The pointer of a vacuum gauge sits on this shaft, which a toothed sector turns through 265°. Heights are from the front face of the rear plate.

- Bearings: 1.2 mm holes in two 1 mm brass plates, 9 mm apart. Allow 0.2 mm of float at each end.
- Sector: module 0.3, pitch radius 22.5 mm, 20° pressure angle, 1 mm thick, from 5.1 to 6.1 mm high. Its axis is 24.3 mm away. Its teeth are shifted inward by 0.4 module.
- Hairspring collet: split, 3 mm bore, 2.1 mm long, pushed on from the rear against the gear teeth.
- Pointer hub: from 16.1 to 18.3 mm high, with a 1:40 taper bore about 1 mm wide. It must pull off and refit.

The spring's torque is at most 0.034 N·mm. Low friction matters. Volume: 30,000 a year.

The centres leave a pitch radius of 24.3 - 22.5 = 1.8 mm, which is 12 teeth. So few teeth would be undercut by the hob unless shifted out by about 0.3 module. The sector's inward shift allows 0.4, and the tip diameter becomes 4.44 mm.

The teeth are 2.5 mm wide, 0.75 mm more than the sector on each side, so end float never moves them out of mesh.

Everything is turned from one nickel silver bar, which keeps pivots, teeth and taper concentric. The body is 3.03 mm, just under the 3.09 mm root circle, so the hob runs out freely and the split collet grips by 0.03 mm. A 0.4 mm chamfer leads the collet on.

The pivots are 1.16 mm, for 0.04 mm of play. The rear one is 1.4 mm long and still reaches through its plate at full float. The front one runs on to a 3 mm long 1:40 taper, 1 mm at its tip, which holds the hub without a screw.

The model, in OpenSCAD:

```openscad
// Pinion shaft. z runs forward from the back of the gauge's case;
// the front face of the rear plate, from which the brief counts heights, is at z = 21 (REAR_Z).

$fn = 96;

EDGE_BREAK = 0.4;
STEM_Z = 22;
SEAT_Z = 30;
TUBE_W = 20;
TUBE_H = 4;
LUG_OUT = 3.1;
MODULE = 0.3;
PINION_TEETH = 12;
PRESSURE_ANGLE = 20;
SHIFT = 0.4;  // the pinion is shifted out and the sector in
BACKLASH = 0.02;
PLATE_GAP = 9;
BEARING_D = 1.2;
PIVOT_L = 1.4;
RUNNING = 0.04;
TIGHT = 0.03;
END_PLAY = 0.2;
LEAD_IN = 0.15;
SECTOR_T = 1;
SHAFT_D = 3;
PINION_W = 2.5;
TAPER_L = 3;
TAPER = 1 / 40;
POINTER_T = 0.4;
POINTER_Z = 37.7;
HUB_H = 1.2;
HUB_BORE = 1;

TUBE_Z = STEM_Z - (TUBE_W - TUBE_H) / 2;
LUG_Z = TUBE_Z + TUBE_W / 2 + LUG_OUT;  // front face of the sector
SECTOR_Z = LUG_Z - SECTOR_T;
REAR_Z = SEAT_Z - PLATE_GAP;
REAR_SHOULDER = REAR_Z + END_PLAY;
FRONT_SHOULDER = SEAT_Z - END_PLAY;
PINION_Z = SECTOR_Z - (PINION_W - SECTOR_T) / 2;
SHAFT_END = POINTER_Z + POINTER_T + HUB_H - EDGE_BREAK;
PINION_D = MODULE * (PINION_TEETH + 2 + 2 * SHIFT);

function polar(r, angle) = [r * cos(angle), r * sin(angle)];

// The involute gap between two teeth, on +x.
module tooth_gap(teeth, shift, steps = 12) {
    pitch_r = MODULE * teeth / 2;
    base_r = pitch_r * cos(PRESSURE_ANGLE);
    root_r = pitch_r + (shift - 1.25) * MODULE;
    top_r = pitch_r + (shift + 1.2) * MODULE;
    start_r = max(base_r, root_r);

    function involute(angle) = tan(angle) * 180 / PI - angle;
    function half(r) =
        (MODULE * (PI / 2 - 2 * shift * tan(PRESSURE_ANGLE)) + BACKLASH) / (2 * pitch_r) * 180 / PI
        + involute(acos(min(1, base_r / r))) - involute(PRESSURE_ANGLE);
    function flank_r(k) = start_r + (top_r - start_r) * k / steps;

    polygon(concat(
        [for (k = [0 : steps]) polar(flank_r(k), half(flank_r(k)))],
        [for (k = [1 : steps - 1]) polar(top_r, half(top_r) * (1 - 2 * k / steps))],
        [for (k = [steps : -1 : 0]) polar(flank_r(k), -half(flank_r(k)))],
        [for (k = [0 : steps]) polar(root_r, half(root_r) * (2 * k / steps - 1))]
    ));
}

module shaft() {
    pivot_r = (BEARING_D - RUNNING) / 2;
    shaft_r = (SHAFT_D + TIGHT) / 2;
    rear_end = REAR_SHOULDER - PIVOT_L;

    rotate_extrude()
        polygon([
            [0, rear_end],
            [pivot_r - LEAD_IN, rear_end],
            [pivot_r, rear_end + LEAD_IN],
            [pivot_r, REAR_SHOULDER],
            [shaft_r - EDGE_BREAK, REAR_SHOULDER],  // leads the collet on
            [shaft_r, REAR_SHOULDER + EDGE_BREAK],
            [shaft_r, FRONT_SHOULDER],
            [pivot_r, FRONT_SHOULDER],
            [pivot_r, SHAFT_END - TAPER_L],
            [(HUB_BORE + TAPER * TAPER_L) / 2, SHAFT_END - TAPER_L],  // taper for the pointer's hub
            [(HUB_BORE + TAPER * LEAD_IN) / 2, SHAFT_END - LEAD_IN],
            [HUB_BORE / 2 - LEAD_IN, SHAFT_END],
            [0, SHAFT_END]
        ]);
}

module pinion() {
    translate([0, 0, PINION_Z])
        linear_extrude(PINION_W)
            difference() {
                circle(d = PINION_D);
                for (i = [0 : PINION_TEETH - 1])
                    rotate((i + 0.5) * 360 / PINION_TEETH)
                        tooth_gap(PINION_TEETH, SHIFT);
            }
}

union() {
    shaft();
    pinion();
}
```
